- Fixed half of the lid hinge on a benchtop centrifuge.
- Datum: the hinge axis; y along it from the middle.
- Bolted to the rear face of a steel panel that lies 2.1 mm behind the axis. Two M4 nuts sit at y ±34, 29.75 mm below the axis.
- Holds a 4 mm pin. The lid's knuckles have their inner faces at y ±44; a 2 mm rubber washer between each and the bracket needs about a fifth of squeeze.
- A torsion spring, 7.5 mm across and 70.8 mm long, sits on the pin in the middle.
- The open lid's two heels (y 44 to 51 each side) land on the bracket's rear face, from 5.5 mm below the axis.
- A sponge strip, 103 × 7 mm, sticks to its front face, centred 11.75 mm below the axis.
- A bump on the open lid pulls each bearing point backwards with 170 N.
- Indoor air, ethanol wiping; 4,000 a year.

One piece of sheet can be plate, stop and bearings at once if the eyes are curled from its own edge. It is 2 mm S355MC, laser cut, curled and zinc plated, with nothing to weld or line up. The MC grade is made for cold forming; plain S355 could crack at the eyes' inner radius of 2.1 mm.

- The eyes are 6.6 mm wide at y ±39.1. They leave 1.6 mm for each washer outside and 71.6 mm for the spring inside. They curl through 280° to a 4.2 mm bore.
- Between the eyes the plate rises to 3.55 mm below the axis, which shortens the arm. 170 N × 3.55 mm on a 6.6 × 2 mm section gives 137 MPa. Soft drawing steel could yield there; S355 has more than twice that.
- The plate is 103 mm wide, so it backs the whole sponge strip and reaches past both heels.
- Two 4.5 mm holes take the M4 screws.

The part in build123d (millimetres):

```python
"""Hinge bracket.

x runs along the hinge axis from the middle (the brief's y), y points up, and z forward from the plate's rear face.
The hinge axis lies at y = 111.75, z = 4.1.
"""

from build123d import *

DECK = 108
SHEET_T = 2
WIRE = 1.5
COIL_D = 6
HINGE_Z = DECK + (COIL_D + WIRE) / 2
EYE_D = 4.2
EYE_Y = 39.1
EYE_W = 6.6
CURL = 280
BRACKET_HALF, BRACKET_LOW, BRACKET_TOP, EYE_ROOT, BRACKET_SCREWS = 51.5, 74, 106.3, 108.2, ((-34, 82), (34, 82))
CLEAR_4 = 4.5

with BuildPart() as part:
    with BuildSketch():
        with Locations((0, BRACKET_LOW)):
            RectangleRounded(2 * BRACKET_HALF, BRACKET_TOP - BRACKET_LOW, 2, align=(Align.CENTER, Align.MIN))
        with Locations((0, EYE_ROOT)):
            Rectangle(2 * EYE_Y, 10, align=(Align.CENTER, Align.MAX))
        with Locations((-EYE_Y, HINGE_Z), (EYE_Y, HINGE_Z)):
            Rectangle(EYE_W, 10, align=(Align.CENTER, Align.MAX))
        with Locations(*BRACKET_SCREWS):
            Circle(CLEAR_4 / 2, mode=Mode.SUBTRACT)
    extrude(amount=SHEET_T)
    revolve(faces().group_by(Axis.Y)[-1], Axis((0, HINGE_Z, SHEET_T + EYE_D / 2), (1, 0, 0)), CURL)

result = part.part
```
